Each arm of a spraying drone is rooted in the centre frame by a short hollow piece that also carries the motor's leads. Measured from the aircraft's centre, two clamps of 35 mm bore and 12 mm width grip it at 104 and 148 mm, with 5 mm pegs entering from above and below. A hinge socket of 35.2 mm bore covers it from 155.5 mm to a floor at 197 mm and has M3 key screws at 185 mm, top and bottom. One rotor lifts with up to 130 N at 625 mm, and in a hard landing its pod pulls down there with about 225 N. Two AWG12 leads and a 2.6 mm signal cable pass through a rubber plug inside the inner end. The yearly need is 4,000, for damp outdoor use.

The worst bending is at the outer clamp: 225 N x (0.625 - 0.148) m = 107 N m. Pegs enter exactly where the bending stress is highest, so I check the tube across those holes. A 35 mm tube with a 1.5 mm wall keeps about 1,020 mm³ of section there and sees 105 MPa, before concentration at the hole edges. 6061-T6 yields at about 275 MPa.

Drawn tube sawn to 101 mm does the job, running from 96 mm to the socket's floor. The 32 mm bore leaves ample room for leads and plug.

One jig drills the 5.1 mm peg holes and the 3.1 mm key holes in line through both walls, because together they set the arm's roll. The 0.2 mm of play in the hinge socket is filled with adhesive over 41.5 mm. The tube is anodised.

CAD program (build123d, mm):

```python
"""Arm stub. x runs outward from its inner end, which lies 96 mm from the aircraft's centre; z is up."""

import math
from build123d import *

def tan(degrees):
    return math.tan(math.radians(degrees))


CLAMP_RS = (104, 148)
PEG_HOLE = 5.1
TUBE_D, TUBE_WALL = 35, 1.5
STUB_R = 96
HINGE_R = 215
BULKHEAD = 18
FORK_BOLT_X = -30
STUB_L, STUB_BOLT_X = HINGE_R - BULKHEAD - STUB_R, HINGE_R + FORK_BOLT_X - STUB_R
KEY_HOLE = 3.1


def rod(d, start, end, mode=Mode.ADD, d_end=None):
    """A cylinder or cone from point to point."""
    start, end = Vector(start), Vector(end)
    plane, length = Plane(start, z_dir=end - start), (end - start).length
    add(Solid.make_cone(d / 2, d_end / 2, length, plane) if d_end else Solid.make_cylinder(d / 2, length, plane), mode=mode)


def bore(d, start, end):
    rod(d, start, end, Mode.SUBTRACT)


def posts(places, d, z0, z1, draft=0, mode=Mode.ADD):
    """Upright bosses, d across at z0, that widen toward z1 by the draft."""
    for x, y in places:
        rod(d, (x, y, z0), (x, y, z1), mode, draft and d + 2 * abs(z1 - z0) * tan(draft))


def holes(places, d, z0, z1, draft=0):
    posts(places, d, z0, z1, draft, Mode.SUBTRACT)


with BuildPart() as part:
    rod(TUBE_D, (0, 0, 0), (STUB_L, 0, 0))
    bore(TUBE_D - 2 * TUBE_WALL, (0, 0, 0), (STUB_L, 0, 0))
    holes([(STUB_BOLT_X, 0)], KEY_HOLE, -TUBE_D, TUBE_D)
    holes([(r - STUB_R, 0) for r in CLAMP_RS], PEG_HOLE, -TUBE_D, TUBE_D)

result = part.part
```
